This is the left half of a drone's centre wing: 490 mm span, 300 mm chord from x 356, flat-bottomed section 35 mm thick. x runs aft from the aircraft's nose, y left from its middle, z up from the underside.

- Right half: bonded at y 0.
- Spar: 20 mm carbon tube, x 452, z 14. It carries the bending, 80 N m at y 490, and at y 0 a 3 mm plate for the parachute's cord.
- Fuselage: M6 screws at x 420 and 580, y 20; electrical plug, 16.2 × 8.2 mm, at x 580, y 0.
- Parachute tube: 96 × 55 mm, centred at x 514, y 0. Its 105 × 79 mm lid is caught by two 6 × 3 mm magnets at x 502 and 526, y 34.7.
- Satellite receiver: 22 × 22 mm, top at z 19, x 391, y 0.
- Outer panel at y 490: 5 mm dowel at x 600, z 7.5; plug at x 515; tongue 14 × 4.5 mm, 88 mm long, at x 429, pinned from below at y 415 by a spring leaf, whose M3 screw is at x 387.

Flight load 4 g; temperature swing 30 K. 60 a year.

The spar bends; this panel holds the shape, takes the twist and houses its neighbours. Powder-printed PA12 gives all the wells and bosses in one piece, with a 0.85 mm skin.

Five ribs of 1 mm stand 72 to 80 mm apart. Six blades, 5 mm high with the skin and 4.15 mm without it, run under the top skin along the span, because so thin a skin would buckle between ribs.

The spar passes through a 20.2 mm hole. Nylon grows by 490 × 110 × 10⁻⁶ × 30 = 1.6 mm, so it is bonded to the spar only near the middle and slides at the outer collar.

Each M6 screw has a 14 mm post with its seat 12 mm up, and a 4 mm web ties the front post to the spar. Walls line the wells of parachute and receiver. Two cups under the lid hold the magnets, on which the lid's own two magnets rest; a ledge lies 0.2 mm below the lid's edge. The end rib has windows for powder and leads, and a lined slot for the tongue.

CAD program (build123d, mm):

```python
"""Left centre panel. In this program y runs to the right, so the panel lies at negative y."""

import functools
import math
from bisect import bisect
from build123d import *

POD_WALL = 1.2
NAVIGATOR, NAVIGATOR_X, PEDESTAL_H, NAVIGATOR_PLAY = (22, 22, 9), 391, 10, 2.5
WING_BOLTS = [(x, y) for x in (420, 580) for y in (-20, 20)]
WING_PLUG_X = 580
LAUNCHER_X = 514
WELL = (100, 59, 3)
DOOR = (105, 79, 5)
DOOR_T = 1.6
DOOR_HINGE_Y = 41.2
MAGNET, MAGNETS_X, MAGNET_Y, MAGNET_DEPTH = (6, 3), (502, 526), -34.7, 4.4  # the two pairs have opposite poles up, which spares the compass
WING_WALL, WING_RIB, EDGE_T = 0.85, 1, 1
CLARK_Y = [(0, 3.5, 3.5), (0.4, 4.55, 2.55), (1.25, 5.45, 1.93), (2.5, 6.5, 1.47), (5, 7.9, 0.93), (10, 9.6, 0.38), (15, 10.68, 0.11), (21, 11.4, 0), (30, 11.6, 0), (40, 11.3, 0),
           (50, 10.4, 0), (60, 9, 0), (70, 7.2, 0), (80, 5.1, 0), (90, 2.7, 0), (97, 0.85, 0), (100, 0, 0)]
WING_X, CHORD, CENTRE_HALF = 356, 300, 490
PANEL_L = 860
TIP_X = 399
TIP_CHORD = 228
SPAR_X = 452
SPAR_Z = 14
CENTRE_SPAR_D = 20
STRINGERS, STRINGER_H = (12, 22, 32, 42, 52, 62), 5  # per cent of the chord
CENTRE_RIBS = (95, 175, 255, 330, 402)
BOLT_SEAT, DOWEL_X, DOWEL_Z, PANEL_PLUG_X = 12, 600, 7.5, 515
LOCK_X = 429
LOCK_SCREW_X = 387
LOCK_Y = 415
LOCK_PIN = (5, 5.3)
TONGUE = (14, 2.5, 7)
LOCK_PRELOAD = 0.3
STROP_WELL = (14, 1.8, 4.5)
SUB = Mode.SUBTRACT
Y = Vector(0, 1, 0)
Z = Vector(0, 0, 1)


def block(x0, x1, y0, y1, z0, z1, r=0, about=Axis.Z):
    """A box between those faces, its edges along one axis rounded."""
    (x0, x1), (y0, y1), (z0, z1) = sorted((x0, x1)), sorted((y0, y1)), sorted((z0, z1))
    box = Solid.make_box(x1 - x0, y1 - y0, z1 - z0, Plane((x0, y0, z0)))
    return box.fillet(r, box.edges().filter_by(about)) if r else box


def peg(start, way, d, length):
    return Solid.make_cylinder(d / 2, length, Plane(start, z_dir=way))


def prism(points, reach):
    return Solid.extrude(Face(Wire.make_polygon(points)), reach)


def read(rows, at):
    """The row at that station, on curves that pass through the given rows and never overshoot them."""
    at = min(max(at, rows[0][0]), rows[-1][0])
    k = min(bisect([r[0] for r in rows], at), len(rows) - 1) - 1
    rate = lambda j, i: (rows[j + 1][i] - rows[j][i]) / (rows[j + 1][0] - rows[j][0])
    mean = lambda p, q: 2 * p * q / (p + q) if p * q > 0 else 0
    h = rows[k + 1][0] - rows[k][0]
    t, out = (at - rows[k][0]) / h, []
    for i in range(1, len(rows[0])):
        p = mean(rate(k - 1, i), rate(k, i)) if k else rate(k, i)
        q = mean(rate(k, i), rate(k + 1, i)) if k < len(rows) - 2 else rate(k, i)
        out.append((1 + 2 * t) * (1 - t) ** 2 * rows[k][i] + t * (1 - t) ** 2 * h * p + t * t * (3 - 2 * t) * rows[k + 1][i] + t * t * (t - 1) * h * q)
    return out


def launcher_plan(size, grow, z0, z1):
    """An upright prism of that length, width and corner, on the launcher's axis."""
    x, y = size[0] / 2 + grow, size[1] / 2 + grow
    return block(LAUNCHER_X - x, LAUNCHER_X + x, -y, y, z0, z1, size[2] + grow)


def aerofoil(upper, lower, place, wall=0.0, last=None):
    """The outline through two rows of (along, height) points; with a wall, the room inside it as far as that last point."""
    points = [*upper[::-1], *lower[1:]]
    ticks = [math.copysign(math.sqrt(u - upper[0][0]), k - len(upper) + 1) for k, (u, v) in enumerate(points)]
    ticks = [t / ticks[-1] for t in ticks]
    if wall:
        inner = []
        for k in range(1, len(points) - 1):
            a, b = ticks[k] - ticks[k - 1], ticks[k + 1] - ticks[k]
            du, dv = ((points[k + 1][i] - points[k][i]) * a / b + (points[k][i] - points[k - 1][i]) * b / a for i in (0, 1))
            inner.append((points[k][0] - wall * dv / math.hypot(du, dv), points[k][1] + wall * du / math.hypot(du, dv)))
        drop = len(upper) - 2 - last
        points, ticks = inner[drop:len(inner) - drop], ticks[1 + drop:len(ticks) - 1 - drop]
    spots = [Vector(place(u, v)) for u, v in points]
    return Wire([Edge.make_spline(spots, parameters=ticks), Edge.make_line(spots[-1], spots[0])])


def wing_plan(span):
    """Leading edge and chord, so far out along an outer panel."""
    return WING_X + (TIP_X - WING_X) * span / PANEL_L, CHORD + (TIP_CHORD - CHORD) * span / PANEL_L


def wing_height(span, x):
    front, chord = wing_plan(span)
    return read(CLARK_Y, 100 * (x - front) / chord)[0] * chord / 100 + EDGE_T * (x - front) / chord


def wing_section(span, y, wall=0.0, last=len(CLARK_Y) - 2):
    front, chord = wing_plan(span)
    upper = [(front + p * chord / 100, top * chord / 100 + EDGE_T * p / 100) for p, top, _ in CLARK_Y]
    lower = [(front + p * chord / 100, under * chord / 100) for p, _, under in CLARK_Y]
    return aerofoil(upper, lower, lambda x, z: (x, y, z), wall, last)


def wing_rib(span, y, thick=WING_RIB, back=None):
    """A rib, larger than the skin, with its lightening windows."""
    front, chord = wing_plan(span)
    windows = []
    for x0, x1 in ((front + 0.05 * chord, SPAR_X - 14), (SPAR_X + 14, 556), (562, front + 0.87 * chord)):
        x1 = min(x1, back or x1)
        if x1 - x0 > 15:
            tops = [(x, wing_height(span, x) - 4) for x in (x1 + (x0 - x1) * k / 3 for k in range(4))]
            windows.append(prism([(x, y - 9, z) for x, z in [(x0, 5), (x1, 4), *tops]], Y * 18))
    return block(340, 670, y - thick / 2, y + thick / 2, -5, 45).cut(*windows)


def stringers(*ends):
    """Blades under the top skin, from one (span, y) to the other. They keep it from buckling between the ribs."""
    def blade(share, span, y):
        front, chord = wing_plan(span)
        x = front + share * chord / 100
        foot = wing_height(span, x) - STRINGER_H
        return Wire.make_polygon([(x + side * WING_WALL / 2, y, z) for side, z in ((-1, foot), (1, foot), (1, 45), (-1, 45))])

    return [Solid.make_loft([blade(share, *end) for end in ends], True) for share in STRINGERS]


def strop_well(grow=0.0):
    """The parachute's hanger sits on the spar here, and the strop leaves its eye."""
    reach, half, wide = STROP_WELL
    slot = block(SPAR_X - reach - grow, SPAR_X + reach, -half - grow, 1, POD_WALL - 2 * grow, 45)
    return slot.fuse(block(SPAR_X + 4 - grow, SPAR_X + reach, -wide - grow, 1, SPAR_Z + 6 - grow, 45))


def wing_middle(down=0.0):
    return Solid.make_loft([wing_section(0, y) for y in (60, -60)], True).moved(Pos(0, 0, -down))


def over_the_door(grow, depth):
    """What lies in the door's plan, from that depth under the wing's top upward."""
    return launcher_plan(DOOR, grow, 15, 45).cut(wing_middle(depth))


MAGNET_FACES = [Vector(x, MAGNET_Y, wing_height(0, x) - MAGNET_DEPTH) for x in MAGNETS_X]


def navigator_well(grow=0.0):
    """The satellite receiver stands in it, and sees the sky through the top skin."""
    x, y = (size / 2 + NAVIGATOR_PLAY + grow for size in NAVIGATOR[:2])
    return block(NAVIGATOR_X - x, NAVIGATOR_X + x, -y, y, -2, PEDESTAL_H + NAVIGATOR[2] + NAVIGATOR_PLAY + grow, 2 + grow)


@functools.cache
def centre_panel():
    """The left one, with all that both have in common."""
    end, (tongue_w, tongue_z0, tongue_z1) = -CENTRE_HALF, TONGUE
    ribs = [wing_rib(0, -s) for s in CENTRE_RIBS] + [wing_rib(0, 0, 2.4), wing_rib(0, WING_BOLTS[0][1], 3)]
    ribs += [block(WING_BOLTS[0][0], SPAR_X, WING_BOLTS[0][1] - 2, WING_BOLTS[0][1] + 2, -5, 45), strop_well(POD_WALL), navigator_well(WING_RIB), *stringers((0, 0), (0, end))]  # the first is a web from spar to front bolt
    ribs += [launcher_plan(WELL, 1.5, -5, 45), launcher_plan((DOOR[0] + 4, 2 * DOOR_HINGE_Y + 8, DOOR[2]), 0, 15, 45).cut(wing_middle(DOOR_T + 2))]  # the launcher's well, and the ledge of its door
    ribs += [block(340, 670, end - 1, end + 1.5, -5, 45).cut(*[peg((x, end - 5, z), Y, d, 9) for x, z, d in ((395, 15, 18), (485, 16, 22), (550, 12, 16), (625, 4.7, 4.5))])]
    ribs += [peg((SPAR_X, y, SPAR_Z), Y, CENTRE_SPAR_D + 3, 14) for y in (end, -24)] + [block(DOWEL_X - 4.5, DOWEL_X + 4.5, end, end + 17, -1, 30), block(PANEL_PLUG_X - 10, PANEL_PLUG_X + 10, end, end + 9, SPAR_Z - 6, SPAR_Z + 6)]
    ribs += [peg((x, y, -1), Z, 14, 45) for x, y in WING_BOLTS if y < 0] + [block(WING_PLUG_X - 10, WING_PLUG_X + 10, -6, 1, -1, 5)]
    ribs += [block(LOCK_X - tongue_w / 2 - 1.6, LOCK_X + tongue_w / 2 + 1.6, end, -LOCK_Y + 13.5, -1, tongue_z1 + 1.6), peg((LOCK_SCREW_X, -LOCK_Y, -1), Z, 8, 9)]
    with BuildPart() as panel:
        add(Solid.make_loft([wing_section(0, y) for y in (0, end)], True))
        add(Solid.make_loft([wing_section(0, y, WING_WALL) for y in (5, end - 0.5)], True).cut(*ribs), mode=SUB)
        add(peg((LOCK_SCREW_X, -LOCK_Y, LOCK_PRELOAD), Z, 7, 2.5))
        add([strop_well(), navigator_well(), launcher_plan(WELL, 0, -5, 45), over_the_door(0.4, DOOR_T + 0.2)], mode=SUB)
        add([peg((SPAR_X, 1, SPAR_Z), -Y, CENTRE_SPAR_D + 0.2, CENTRE_HALF + 2), peg((DOWEL_X, end, DOWEL_Z), Y, 5.3, 19), block(PANEL_PLUG_X - 8.2, PANEL_PLUG_X + 8.2, end, end + 12, SPAR_Z - 4.2, SPAR_Z + 4.2),
             block(LOCK_X - tongue_w / 2 - 0.3, LOCK_X + tongue_w / 2 + 0.3, end, -LOCK_Y + 15, tongue_z0 - 0.3, tongue_z1 + 0.3), peg((LOCK_X, -LOCK_Y, -1), Z, LOCK_PIN[0] + 0.3, 4),
             peg((LOCK_SCREW_X, -LOCK_Y, 0), Z, 4, 6.5), block(WING_PLUG_X - 8.2, WING_PLUG_X + 8.2, -4.2, 1, -1, 11)], mode=SUB)
        add([peg((x, y, -1), Z, 6.6, BOLT_SEAT + 2).fuse(peg((x, y, BOLT_SEAT), Z, 11, 30)) for x, y in WING_BOLTS if y < 0], mode=SUB)
    return panel.part


d, height = MAGNET
with BuildPart() as panel:
    add(centre_panel())
    add([peg(face - Z * (height + 1), Z, d + 4, height + 2.5) for face in MAGNET_FACES])
    add([peg(face, way, size, depth) for face in MAGNET_FACES for way, size, depth in ((Z, d + 2.6, 6), (-Z, d + 0.2, height))], mode=SUB)

result = panel.part
```
